This bar carries two suction stations into the mould at the end of a robot's arm. Measured from its rear end, two side arms, 40 mm apart and 20 mm high, hold it by M4 screws at 10, 60 and 124 mm and reach forward to 133 mm. The stations hang beneath it at 233.5 and 307.5 mm, each by two M4 screws 20 mm apart across the bar and 14 mm behind the station's middle. Four air tubes of 4 mm arrive from below, just in front of the side arms, and two must reach each station's ports on the same long side without hanging in the mould. The load is 50 N at 270 mm. Build 120 a year; moulders will want to shift or change the stations.

Stations that move call for slots instead of fixed holes, so I take a standard 20 × 40 mm aluminium profile with 6 mm slots. It fits between the side arms, and its two lower slots are 20 mm apart, as the stations' screws need. Sawn to 360 mm, it requires no die.

The profile's middle cell is 6 mm wide and 16 mm high, enough for four 4 mm tubes one above another. The tubes enter through a 5 mm wide slot in the underside, 45 mm long so that they can bend in gently.

At each station a window of 28 × 9 mm opens the cell toward the ports. It is cut through one side only, at mid-height, where the hanging load stresses the section least. Its corners have a 3.5 mm radius, which an end mill leaves anyway.

At the entry slot's rear end the load bends the bar with about 50 N × 126 mm = 6.3 N m.

The part in build123d (millimetres):

```python
"""Tool bar. The stations' tubes go in from below, along the middle cell, and out through a window at each station.

The part's rear end is x = 0. BAR_X, STATION_X and TUBE_ENTRY_X count from the robot's column, 188 behind that end.
"""

import math
from build123d import *

X, Y, Z = Vector(1, 0, 0), Vector(0, 1, 0), Vector(0, 0, 1)
BAR_X, BAR_W, BAR_H, BAR_CORE = (188, 548), 40, 20, 4.2  # 20 x 40 profile with 6 mm slots
SLOT_W, SLOT_LIP, SLOT_DEPTH = 6, 1.8, 6.5
STATION_X = (421.5, 495.5)
TUBE_WINDOW, TUBE_WINDOW_W, TUBE_WINDOW_R = (-34, -6), 9, 3.5  # from a station
TUBE_ENTRY_X, TUBE_ENTRY_W = (335, 375), 5


def level(z=0):
    """A sketch plane with x and y on it, looking up."""
    return Plane.XY.offset(z)


def front(y=0):
    """A sketch plane with x and z on it, looking toward -y."""
    return Plane.XZ.offset(-y)


def side(x=0):
    """A sketch plane with y and z on it, looking toward +x."""
    return Plane.YZ.offset(x)


def outline(plane, *corners):
    """A closed sketch through corners (u, v), or (u, v, radius) where one is rounded."""
    if sum(a[0] * b[1] - b[0] * a[1] for a, b in zip(corners, corners[1:] + corners[:1])) < 0:
        corners = corners[::-1]
    points, ends, arcs = [Vector(c[0], c[1]) for c in corners], [], []
    for k, (corner, at) in enumerate(zip(corners, points)):
        before, after = (points[k - 1] - at).normalized(), (points[(k + 1) % len(points)] - at).normalized()
        radius, half = corner[2] if len(corner) > 2 else 0, math.acos(max(before.dot(after), -1)) / 2
        ends.append((at + before * radius / math.tan(half), at + after * radius / math.tan(half)))
        arcs.append(radius and Edge.make_three_point_arc(ends[-1][0], at + (before + after).normalized() * radius * (1 / math.sin(half) - 1), ends[-1][1]))
    edges = []
    for k, arc in enumerate(arcs):
        start, end = ends[k][1], ends[(k + 1) % len(ends)][0]
        edges += [arc] * bool(arc) + ([Edge.make_line(start, end)] if (end - start).length > 1e-6 else [])
    return plane * Face(Wire(edges))


def rectangle(plane, u0, u1, v0, v1, radius=0):
    return outline(plane, (u0, v0, radius), (u1, v0, radius), (u1, v1, radius), (u0, v1, radius))


def disc(plane, diameter, u=0, v=0):
    return plane * Face(Wire.make_circle(diameter / 2, Plane((u, v, 0))))


def slot(plane, width, u0, v0, u1, v1):
    """A slot with round ends between two centres that lie along u or along v."""
    return rectangle(plane, u0 - width / 2, u1 + width / 2, v0 - width / 2, v1 + width / 2, width / 2)


def both(half):
    return -half, half


def t_slot(plane, play=0):
    """A slot of the profile, from its face at v = 0; with play, the nut in it."""
    half = [(SLOT_W / 2 - play, -3 * play), (SLOT_W / 2 - play, -SLOT_LIP), (5 - play, -SLOT_LIP), (5 - play, -3.6), (2.2 + 2 * play, 4 * play - SLOT_DEPTH)]
    return outline(plane, *half, *[(-u, v) for u, v in half[::-1]])


def bar_section():
    with BuildSketch() as section:
        add(rectangle(level(), *both(BAR_W / 2), *both(BAR_H / 2), 1))
        add(rectangle(level(), *both(3), *both(BAR_H / 2 - 2), 1), mode=Mode.SUBTRACT)
        for way in both(1):
            add(disc(level(), BAR_CORE, way * BAR_W / 4), mode=Mode.SUBTRACT)
            add(t_slot(Plane((way * BAR_W / 2, 0, 0), Y * -way, Z)), mode=Mode.SUBTRACT)
            for up in both(1):
                add(t_slot(Plane((way * BAR_W / 4, up * BAR_H / 2, 0), X * up, Z)), mode=Mode.SUBTRACT)
    return section.sketch


def tube_window(plane, x=0, wider=0):
    return rectangle(plane, x + TUBE_WINDOW[0] - wider, x + TUBE_WINDOW[1] + wider, *both(TUBE_WINDOW_W / 2 + wider), TUBE_WINDOW_R + wider)


with BuildPart() as part:
    extrude(side() * bar_section(), BAR_X[1] - BAR_X[0])
    for x in STATION_X:
        extrude(tube_window(front(), x - BAR_X[0]), BAR_W, mode=Mode.SUBTRACT)
    extrude(slot(level(), TUBE_ENTRY_W, TUBE_ENTRY_X[0] - BAR_X[0], 0, TUBE_ENTRY_X[1] - BAR_X[0], 0), -BAR_H, mode=Mode.SUBTRACT)

result = part.part
```
